Pipe spools and a filter vessel in a coolant unit need ends for 3 inch grooved couplings, 1000 a year. The coupling fixes the outside: 88.9 mm diameter, with an AWWA C606 cut groove 7.95 mm wide and 2 mm deep that starts 15.9 mm from the end face. The other end is welded to 3 mm wall stainless pipe or elbows of the same outside diameter, or into an 89.2 mm hole in the vessel's wall. The coolant is water with 25% glycol at up to 10 bar, and its pressure tries to pull the coupling off the end. A rubber gasket slides over the end and seals on its outside.

Cutting a 2 mm groove in 3 mm pipe would leave 1 mm of wall. I make a separate end from heavy-wall 316 pipe, 5.5 mm thick, which keeps 3.5 mm under the groove. At 10 bar the hoop stress there is 1 × 84.9 / 7 = 12 MPa.

Pressure pulls with π/4 × 88.9² × 1 = 6.2 kN. The coupling's keys take it on the groove's flank, about 546 mm² all round, at 11 MPa.

The piece is 92 mm long. Over the last 10 mm the bore opens from 77.9 to 82.9 mm, so that it meets the thin pipe with an equal wall for a sound TIG weld and no step in the flow. A 0.5 mm chamfer on the outer edge of the face leads the gasket on.

Face, groove and taper are turned on one lathe and the piece is parted off. It is passivated after welding.

The part in CadQuery (millimetres):

```python
"""Small groove end. z = 0 is the middle of the coupling; the end face is at z = 2, and the weld end at z = 94."""

import cadquery as cq

D4, D3, WALL, END_WALL, END_TAPER = 114.3, 88.9, 3, 5.5, 10
END_GAP, GROOVE_AT, GROOVE = 2, 15.9, {D4: (9.5, 2.1), D3: (7.95, 2)}  # AWWA C606 cut groove: width and depth
END = {D4: 56, D3: 94}


def turned(*outline):
    """An outline in r, z, revolved about z."""
    return cq.Workplane("XZ").polyline(outline).close().revolve(360, (0, 0, 0), (0, 1, 0))


def groove_outline(d):
    """A grooved pipe end in r, z; the outline starts at its face, END_GAP from the coupling's middle."""
    r, z, (width, deep) = d / 2, END_GAP + GROOVE_AT, GROOVE[d]
    return [(r - END_WALL, END_GAP), (r - 0.5, END_GAP), (r, END_GAP + 0.5), (r, z), (r - deep, z), (r - deep, z + width), (r, z + width)]


def weld_taper(d):
    """The bore opens out to the pipe's at the weld."""
    return [(d / 2 - WALL, END[d]), (d / 2 - END_WALL, END[d] - END_TAPER)]


d = D3

result = turned(*groove_outline(d), (d / 2, END[d]), *weld_taper(d))
```
